Lower lifting surface of a small flapping toy, reaching from tip to tip. Distances run aft from the spars' axis.

Neighbours:
- Two straight 0.8 mm spars, one per side, reaching 137.5 mm from the middle. Closed, they stand 16° above level. Tapes folded round them will hold the surface.
- A 1.5 mm tube above the surface along its middle.
- The drive: spar sockets, 2.2 mm thick, reach 12.5 mm to each side; a 3.6 mm boss on the middle line reaches 9.7 mm aft.
- A post, 3.4 mm wide, from 78.1 to 81 mm aft, passes through and holds the rear.
- The tail begins 88 mm aft.

Needs:
- About 160 cm² of area, at no more than 0.8 g.
- Each side swings from 16° above level to 19° below, 18 times a second, bending at the middle.
- 200,000 a year.

At 160 cm² and 0.8 g only a film will do. Oriented polypropylene 0.05 mm thick weighs 160 cm² × 0.005 cm × 0.905 g/cm³ = 0.72 g. It stands repeated folding. Plain, it would shrink and pucker at its sealing heat, so it must be a heat-sealable grade, with a copolymer skin on both faces that seals to the tapes below the film's melting point.

One piece runs from tip to tip, so the middle needs no joint. It is creased there to the 16° of each spar, at a 0.75 mm inside radius, which strains the film by about 3%.

The front edge is straight along the spars. The rear edge curves from an 86.6 mm root chord to rounded tips, which keeps mass away from the fast-moving ends. A round notch of 13.7 mm radius, centred 3.7 mm ahead of the edge, clears the sockets and, by 0.2 mm, the boss. A 4.4 × 3 mm slot with rounded corners fits the post. A steel-rule die cuts the whole outline in one stroke.

The part in CadQuery (millimetres):

```python
"""Lower wing."""

import math
import cadquery as cq

DIHEDRAL, GAPE = 16.5, 0.5  # with the wings closed, upper and lower spars stand GAPE above and below the dihedral
FILM_T = 0.05
WING_EDGE = [(137.5, 0), (135.3, 10.5), (129.5, 20.5), (100, 46.2), (3, 86.6)]  # laid flat, tip to root: an arc through three points, then tangent arcs
WING_NOTCH_R, WING_NOTCH_Y = 13.7, -3.7  # clears the spar sockets and the boss
HOOK_SLOT = (4.4, 3)
CREASE_R = 0.75
ANCHOR_Y = 78.1
ANCHOR_END = 81


def tan(degrees):
    return math.tan(math.radians(degrees))


def creased_film(span, chord, dihedral):
    """A film folded up along Y; its lower skins, drawn on, would meet at the origin."""
    angle = math.radians(dihedral)
    outer_r = CREASE_R + FILM_T
    foot = outer_r * tan(dihedral)
    centre = outer_r / math.cos(angle)

    def skin(side, along, height):
        x = along * math.cos(angle) - height * math.sin(angle)
        return side * x, along * math.sin(angle) + height * math.cos(angle)

    return (
        cq.Workplane("XZ")
        .moveTo(*skin(-1, foot + span, 0))
        .lineTo(*skin(-1, foot, 0))
        .threePointArc((0, centre - outer_r), skin(1, foot, 0))
        .lineTo(*skin(1, foot + span, 0))
        .lineTo(*skin(1, foot + span, FILM_T))
        .lineTo(*skin(1, foot, FILM_T))
        .threePointArc((0, centre - CREASE_R), skin(-1, foot, FILM_T))
        .lineTo(*skin(-1, foot + span, FILM_T))
        .close()
        .extrude(-chord)
    )


def wing_outline():
    """The right half of the film and a strip beyond the crease, laid flat: X runs along its spars."""
    notch = cq.Workplane("XY").center(0, WING_NOTCH_Y).circle(WING_NOTCH_R).extrude(2, both=True)
    slot = (
        cq.Workplane("XY")
        .box(*HOOK_SLOT, 4)
        .edges("|Z")
        .fillet(0.5)
        .translate((0, (ANCHOR_Y + ANCHOR_END) / 2, 0))
    )
    return (
        cq.Workplane("XY")
        .moveTo(*WING_EDGE[0])
        .threePointArc(WING_EDGE[1], WING_EDGE[2])
        .tangentArcPoint(WING_EDGE[3], relative=False)
        .tangentArcPoint(WING_EDGE[4], relative=False)
        .lineTo(-2 * WING_NOTCH_R, WING_EDGE[-1][1])
        .lineTo(-2 * WING_NOTCH_R, 0)
        .close()
        .extrude(1, both=True)
        .cut(notch)
        .cut(slot)
    )


dihedral = DIHEDRAL - GAPE
setback = (CREASE_R + FILM_T) * tan(dihedral) - (CREASE_R + FILM_T / 2) * math.radians(dihedral)

span, chord = WING_EDGE[0][0], WING_EDGE[-1][1]
outline = wing_outline().translate((setback, 0, 0)).rotate((0, 0, 0), (0, 1, 0), -dihedral)
right_side = cq.Workplane("XY").box(3 * span, 3 * span, 3 * span, centered=(False, True, True))

film = (
    creased_film(span, chord, dihedral)
    .intersect(outline)
    .intersect(right_side)
    .mirror("YZ", union=True)
)

result = film
```
